- End fitting of a robot's forearm: it ties the arm tube to the first wrist joint so that the joint can be unscrewed.
- Datum: the joint's seating face, z = 0, with z into the tube.
- Wrist joint: spigot 65.92 mm across, 11.5 long, 56 bore; six radial M3 threads at z = 8.6, every 60°, the first 30° from the dowel; a 2 mm dowel at radius 30.5; a 66 × 1.5 O-ring at its root.
- Arm tube: 79 mm outside, end at z = 16, bored 73 mm for 26 mm. It is joined for good. A 4 mm radial pin at z = 28.5, on the dowel's side and in line with it, sets its angle.
- Rubber band: 75 mm inside when fitted, covers z = 0 to 16.
- Two 3 mm cables and their plugs pass through the middle.
- Bending: up to about 35 N·m.
- Production: 1,500 a year.

One end has to come apart and the other doesn't, so the piece is a screwed skirt and a bonded lap in one. It is turned from heavy 6061 tube in two chuckings, the second in jaws bored to a finished diameter, which keeps both ends on one axis, and then drilled in a jig.

The skirt has a 66 mm bore, 12 deep, and is 75 mm outside. Its 4.5 mm wall takes countersunk M3 heads under the band. The mouth's 2.1 mm chamfer presses the O-ring into the spigot's root. A floor behind the skirt holds the dowel.

The lap is 72.9 mm across and 25 long, which leaves 0.05 mm of glue all round. At 35 N·m the glue sees 35,000 / (π × 36.45² × 25) = 0.34 N/mm², little for epoxy. The shoulder at z = 16 stops the tube. The cross hole for the pin goes right through the lap's wall.

The lap is bored to 64 mm to save weight, and the floor keeps a 56 mm opening for cables and plugs.

CAD program (FreeCAD, mm):

```python
"""Ferrule."""

import math

import FreeCAD as App
import Part
from FreeCAD import Vector

WRIST_Y = 102  # J5 beside the plane through J1
WRIST_DROP = 102  # J4 to J6
FORE_Y = 16  # forearm beside J1, on the other side

# the small joint
spigot_d = 66
spigot_bore = 56
screw_m = 3  # skirt, reducer and output screws
skirt_screws = 6
skirt_screw_z = 8.6  # from the seating face, under the seam ring; the heads go in past the barrel's mouth
dowel_d = 2

BOND = 0.1  # glue line, on the diameter
SKIRT_L = 12
DOWEL_IN = 4
SINK = 0.2  # countersunk heads lie under a round face
CRUSH = 2.1  # a skirt's chamfer squeezes the O-ring at the spigot's root by 18 %
skirt_angles = [360 * (k + 0.5) / skirt_screws for k in range(skirt_screws)]
dowel_r = (spigot_d + spigot_bore) / 4
FORE_D = 79
TUBE_WALL = 3
TUBE_LAP = 25
LAP_PIN_D = 4
LAP_PIN_L = 8
FORE_PIN_ANGLE = 0
SPACER_L = FORE_Y + WRIST_Y - WRIST_DROP
FERRULE_D, WRIST_BAND = 75, SPACER_L  # flush white bands hide the screws that hold J4 and J5
METRIC = {3: (0.5, 3.4, 5.5)}


def chamfered(points):
    """A closed profile as plain corners; a third number on a corner is its chamfer."""
    out = []
    for k, p in enumerate(points):
        if len(p) == 2:
            out.append(tuple(p))
            continue
        for q in (points[k - 1], points[(k + 1) % len(points)]):
            f = p[2] / math.dist(p[:2], q[:2])
            out.append((p[0] + f * (q[0] - p[0]), p[1] + f * (q[1] - p[1])))
    return out


def round_piece(points):
    """A round piece about z, from the (radius, z) corners of its half section."""
    corners = [Vector(r, 0, z) for r, z in chamfered(points)]
    half = Part.Face(Part.makePolygon(corners + corners[:1]))
    return half.revolve(Vector(0, 0, 0), Vector(0, 0, 1), 360)


def radial(r, angles, z):
    """Places on a cylinder, with z outward."""
    outward = App.Placement(Vector(r, 0, z), App.Rotation(Vector(0, 1, 0), 90))
    return [App.Placement(Vector(0, 0, 0), App.Rotation(Vector(0, 0, 1), a)) * outward for a in angles]


FLIP = App.Rotation(Vector(1, 0, 0), 180)


def blind_hole(d, depth):
    """A drilled hole with its point, running down from the origin."""
    return round_piece([(0, 0), (d / 2, 0), (d / 2, -depth), (0, -depth - 0.3 * d)])


def sink_d(m, under=0):
    return 2.24 * m + 2 * under


def skirt_holes(outside):
    """The countersunk holes and the dowel's hole of a skirt whose face lies on z = 0."""
    r, top = METRIC[screw_m][1] / 2, sink_d(screw_m, SINK) / 2
    sunk = round_piece([(0, 0.05), (top + 0.05, 0.05), (r, r - top), (r, -6), (0, -6)])
    holes = [sunk.transformed(p.toMatrix()) for p in radial(outside / 2, skirt_angles, skirt_screw_z)]
    dowel_place = App.Placement(Vector(dowel_r, 0, SKIRT_L), FLIP)
    holes.append(blind_hole(dowel_d, DOWEL_IN + 0.6).transformed(dowel_place.toMatrix()))
    return holes


def lap_pin_place(d, angle, shoulder):
    """On the outside of a tube of that diameter, in the middle of a lap that starts at the shoulder."""
    return radial(d / 2, [angle], shoulder + TUBE_LAP / 2)[0]


def lap_pin_hole(d):
    return Part.makeCylinder(d / 2, LAP_PIN_L + 1, Vector(0, 0, 0), Vector(0, 0, -1))


FERRULE_PIN = lap_pin_place(FORE_D, FORE_PIN_ANGLE, WRIST_BAND)
ELBOW_LAP = FORE_D - 2 * TUBE_WALL - BOND


def ferrule_profile():
    lap, end = ELBOW_LAP / 2, WRIST_BAND + TUBE_LAP
    return [
        (spigot_d / 2, SKIRT_L),
        (spigot_d / 2, 0, CRUSH),
        (FERRULE_D / 2, 0, 0.3),
        (FERRULE_D / 2, WRIST_BAND),
        (lap, WRIST_BAND),
        (lap, end, 1),
        (spigot_bore / 2 + 4, end),
        (spigot_bore / 2 + 4, SKIRT_L + 10),
        (spigot_bore / 2, SKIRT_L + 6),
        (spigot_bore / 2, SKIRT_L),
    ]


part = round_piece(ferrule_profile())
for hole in skirt_holes(FERRULE_D):
    part = part.cut(hole)
part = part.cut(lap_pin_hole(LAP_PIN_D).transformed(FERRULE_PIN.toMatrix()))

result = part
Part.show(result)
```
